- Turns the input of a hollow slewing reducer in a robot's base; runs in grease at up to 1,040 rpm, both ways.
- Datum: end face of the reducer's input, on the axis, z up toward the motor, mm.
- Reducer input: pilot 96 below the datum, six M6 on an 82 circle, bore 58.
- Motor pinion: module 2, 26 teeth, 20° pressure angle, 120 from the axis, teeth from z −16 to 12. Required ratio 94:26.
- Steadying ball bearing 65 × 85 × 10, seated from z 20 to 30.
- A standing cable tube, 56 across, passes through the middle.
- Peak torque 2,450 / (33.62 × 0.8) = 91 N·m.
- Room: 260 across.
- 400 a year.

The centre distance and ratio fix 94 teeth of module 2, 188 mm on the pitch circle. At 91 N·m the teeth carry 91 / 0.094 = 970 N. Over a 24 mm face that is 970 / (24 × 2 × 0.45) = 45 MPa at the root, so wear decides the treatment, not strength.

The blank is turned from tempered 42CrMo4. The teeth are finish-hobbed and then nitrided, which hardens the flanks without a quench that would move them. Pilot and journal are ground afterwards.

The face is 4 mm narrower than the pinion's, so the teeth stay fully in mesh if the parts sit a little high or low. A recess 168 across lightens the underside and leaves a 7.5 mm rim below the roots. The web on the reducer is 10 mm thick under the screws. Above it a 70 mm neck forms the bearing's shoulder. The 58 mm bore clears the cable tube by 1 mm all round.

The model, in CadQuery:

```python
"""Centre gear. z = 0 is its underside, 14 mm below the brief's datum, the end face of the reducer's input; z is up toward the motor."""

import math
import cadquery as cq

CLEARANCE = {3: 3.4, 4: 4.5, 5: 5.5, 6: 6.6, 8: 9, 10: 11, 12: 13.5}
J1_HOLLOW = 58
J1_GEAR_MODULE, J1_GEAR_TEETH, J1_GEAR_WIDTH = 2, 94, 24
J1_GEAR_Z, J1_INPUT_D, J1_INPUT_TOP, J1_BEARING_Z = 292, 96, 306, 326
J1_GEAR_BOLTS_PCD, J1_GEAR_BOLTS_COUNT = 82, 6
J1_BEARING_BORE, J1_BEARING_W = 65, 10


def polar(r, degrees):
    return r * math.cos(math.radians(degrees)), r * math.sin(math.radians(degrees))


BACKLASH = 0.04  # of the module, off each tooth


def flank(module, teeth):
    """Radius and half angle of an involute tooth of 20 degrees, from root to tip."""
    pitch_r, involute = module * teeth / 2, lambda a: math.tan(a) - a
    base_r, root_r, tip_r = pitch_r * math.cos(math.radians(20)), pitch_r - 1.25 * module, pitch_r + module
    half = (math.pi / 2 - BACKLASH) / teeth + involute(math.radians(20))
    return [(r, math.degrees(half - involute(math.acos(min(base_r / r, 1))))) for r in (root_r + (tip_r - root_r) * k / 5 for k in range(6))]


def toothed(side, teeth):
    sketch = cq.Workplane("XY").moveTo(*polar(side[0][0], -side[0][1]))
    for k in range(teeth):
        middle, following = 360 * k / teeth, 360 * (k + 1) / teeth
        rise, fall = ([polar(r, middle + way * half) for r, half in side] for way in (-1, 1))
        sketch = (
            sketch.spline(rise[1:], includeCurrent=True)
            .lineTo(*fall[-1])
            .spline(fall[-2::-1], includeCurrent=True)
            .lineTo(*polar(side[0][0], following - side[0][1]))
        )
    return sketch.close()


def tip_d(module, teeth):
    return module * (teeth + 2)


J1_GEAR_SEAT, J1_GEAR_JOURNAL = J1_INPUT_TOP - J1_GEAR_Z, J1_BEARING_Z - J1_GEAR_Z
J1_GEAR_TOP = J1_GEAR_JOURNAL + J1_BEARING_W


def centre_gear_section(edge=0.3):
    """The section as (radius, z), with its edges chamfered."""
    top = J1_GEAR_TOP
    tip = tip_d(J1_GEAR_MODULE, J1_GEAR_TEETH) / 2
    shoulder, journal = (J1_BEARING_BORE + 5) / 2, (J1_BEARING_BORE + 0.01) / 2
    recess, spigot, hollow = 168 / 2, J1_INPUT_D / 2, J1_HOLLOW / 2
    return [
        (tip - edge, 0), (tip, edge),
        (tip, J1_GEAR_WIDTH - edge), (tip - edge, J1_GEAR_WIDTH),
        (shoulder, J1_GEAR_WIDTH),
        (shoulder, J1_GEAR_JOURNAL - edge), (shoulder - edge, J1_GEAR_JOURNAL),
        (journal, J1_GEAR_JOURNAL),
        (journal, top - edge), (journal - edge, top),
        (hollow + edge, top), (hollow, top - edge),
        (hollow, J1_GEAR_SEAT + edge), (hollow + edge, J1_GEAR_SEAT),
        (spigot, J1_GEAR_SEAT),
        (spigot, J1_GEAR_SEAT - 4 + edge), (spigot + edge, J1_GEAR_SEAT - 4),
        (recess, J1_GEAR_SEAT - 4),
        (recess, edge), (recess + edge, 0),
    ]


part = cq.Workplane("XZ").polyline(centre_gear_section()).close().revolve(360, (0, 0), (0, 1))
part = part.intersect(toothed(flank(J1_GEAR_MODULE, J1_GEAR_TEETH), J1_GEAR_TEETH).extrude(J1_GEAR_TOP))

# Screw holes
result = (
    part.copyWorkplane(cq.Workplane("XY", origin=(0, 0, J1_GEAR_WIDTH)))
    .polarArray(J1_GEAR_BOLTS_PCD / 2, 0, 360, J1_GEAR_BOLTS_COUNT)
    .hole(CLEARANCE[6])
)
```
